- This is the roof of a drone's hub. It holds five arm roots down and gives access to the power board below. Datum: hub axis; x left, y aft, angles from +x.
- Arm clamps, 7 × 38 mm, bear on its underside 35 and 49 mm out at −90, −18, 54, 126 and 198°; M3 bolts 15.7 mm to each side.
- An M3 screw enters each arm from above, 42 mm out.
- Two front posts take M3 screws at (±39.5, −58.5).
- The power board is 55 mm across, centred; the plugs on its top are pulled straight up.
- A removable deck is held by M3 screws at radius 33, at −54, 18, 162 and 234°. Nobody can reach under the plate then.
- Covers: inner faces at x ±47, y −62 and 68, and 64 mm out at 54 and 126°, their corners rounded by 4 mm at the front, 12 mm at the sides and 24 mm at the rear; pockets 39.6 mm wide reach 53.3 mm out at −18 and 198°.
- Full thrust lifts an outer clamp with 230 N.
- Yearly need: 150.

Access decides this plate. Every plug on top of a 55 mm board has to come straight up, so I open a round hatch of 57 mm and let the rest of the plate be a ring round it.

The deck's screws and the arms' key screws need threads that stay put when the underside is out of reach. A 2 mm sheet is too thin to tap for M3, so nine holes of 4.2 mm take pressed-in nuts. These must be the knurled, broaching kind, since a clinch nut needs ductile metal and doesn't hold in laminate. At radius 33 the holes leave 2.4 mm of material to the hatch, enough for screws that only hold a deck.

An outer clamp passes 230 N into the plate over its whole foot, only about 1 MPa. Bending between its bolts, 31.4 mm apart, counts for more: 115 N × (15.7 − 9.5) mm = 713 N·mm. From the hatch to a lobe's end the plate is 24.5 mm wide, less 4.2 mm for the key nut's hole, so that is 713 / (20.3 × 2² / 6) = 53 MPa. Phenolic laminate bears about 100 MPa, and the clamp takes part of the bending, so 2 mm serves, routed with all its holes. The edge keeps 0.3 mm from the covers. Where the lobes' rear edges meet the plate's sides, at (±46.7, 5.3), 2 mm fillets would run 0.1 mm into the covers' sharp corners. Each of these two corners therefore has a round relief 3 mm across, centred on that point; it lies between the clamps' feet and keeps the 0.3 mm. Two lobes, 39 mm wide, reach out to 53 mm so that the side arms' outer clamps bear fully.

The part in CadQuery (millimetres):

```python
"""Top plate."""

import math
import cadquery as cq

CLEAR = {2: 2.3, 2.5: 2.8, 3: 3.3, 4: 4.4, 5: 5.3}  # clearance holes
PRESS_NUT = (4.2, 0.9, 6.3, 1.5)  # M3: shank across and long, body across and high
AZIMUTHS = [-90 + 72 * k for k in range(5)]
CLAMP_RS = (35, 49)
CLAMP_BOLT = 15.7
KEY_R = sum(CLAMP_RS) / 2
PLATE_T = 2
BODY_W, BODY_FRONT, BODY_REAR, BODY_CORNER = 98, -64, 70, 66
BODY_RADII = (6, 14, 26)  # front, side and rear corners
WALL = 2
SEAM = 0.3
LOBE_R, LOBE_W = 53, 39  # the plate reaches out over the side arms' outer clamps
RELIEF_D = 3  # behind each lobe, where a fillet would meet the covers' sharp corner
SKIRT_FROM = -38
SKIRT_TO = 9
POST = 7
FRONT_POST = (39.5, BODY_FRONT + WALL + POST / 2)
POWER_HOLES = [a + 36 for a in AZIMUTHS if a + 36 != 90]
HATCH_D = 57
DECK_SCREW_R = 33


def polar(r, angle, across=0):
    a = math.radians(angle)
    return r * math.cos(a) - across * math.sin(a), r * math.sin(a) + across * math.cos(a)


def mirrored(*places):
    return [(s * x, y) for x, y in places for s in (1, -1)]


def symmetric(half):
    return [*half, *[(-x, y) for x, y in reversed(half)]]


SIDE_ARMS, REAR_ARMS = (AZIMUTHS[1], AZIMUTHS[4]), (AZIMUTHS[2], AZIMUTHS[3])
CLAMP_BOLTS = [polar(r, a, s * CLAMP_BOLT) for a in AZIMUTHS for r in CLAMP_RS for s in (1, -1)]
POSTS = mirrored(FRONT_POST)
DECK_PLACES = [polar(DECK_SCREW_R, a) for a in POWER_HOLES]
KEY_PLACES = [polar(KEY_R, a) for a in AZIMUTHS]


def body_plate(inset=0):
    w, front, corner, rear = BODY_W / 2 - inset, BODY_FRONT + inset, BODY_CORNER - inset, BODY_REAR - inset
    c, s = polar(1, REAR_ARMS[0])
    half = [(w, front), (w, (corner - w * c) / s), ((corner - rear * s) / c, rear)]
    body = cq.Workplane("XY").polyline(symmetric(half)).close().extrude(PLATE_T)
    for (x, y), r in zip(half, BODY_RADII):
        body = (
            body.edges("|Z")
            .filter(lambda e: math.dist((abs(e.Center().x), e.Center().y), (x, y)) < 0.01)
            .fillet(max(r - inset, 0.45 * r))
        )
    return body


def hub_plate():
    plate = body_plate(WALL + SEAM)
    for a in SIDE_ARMS:
        lobe = (
            cq.Workplane("XY")
            .box(LOBE_R, LOBE_W, PLATE_T, centered=(False, True, False))
            .edges("|Z")
            .fillet(2)
            .rotate((0, 0, 0), (0, 0, 1), a)
        )
        plate = plate.union(lobe)
    corners = plate.edges("|Z").filter(
        lambda e: abs(abs(e.Center().x) - (BODY_W / 2 - WALL - SEAM)) < 0.01
        and SKIRT_FROM < e.Center().y < SKIRT_TO
    )
    reliefs = [(e.Center().x, e.Center().y) for e in corners.vals() if e.Center().y > 0]
    plate = corners.filter(lambda e: e.Center().y < 0).fillet(2)
    return plate.cut(cq.Workplane("XY").pushPoints(reliefs).circle(RELIEF_D / 2).extrude(PLATE_T))


screw_holes = cq.Workplane("XY").pushPoints(CLAMP_BOLTS + POSTS).circle(CLEAR[3] / 2).extrude(PLATE_T)
nut_holes = cq.Workplane("XY").pushPoints(DECK_PLACES + KEY_PLACES).circle(PRESS_NUT[0] / 2).extrude(PLATE_T)
hatch = cq.Workplane("XY").circle(HATCH_D / 2).extrude(PLATE_T)

result = hub_plate().cut(screw_holes).cut(nut_holes).cut(hatch)
```
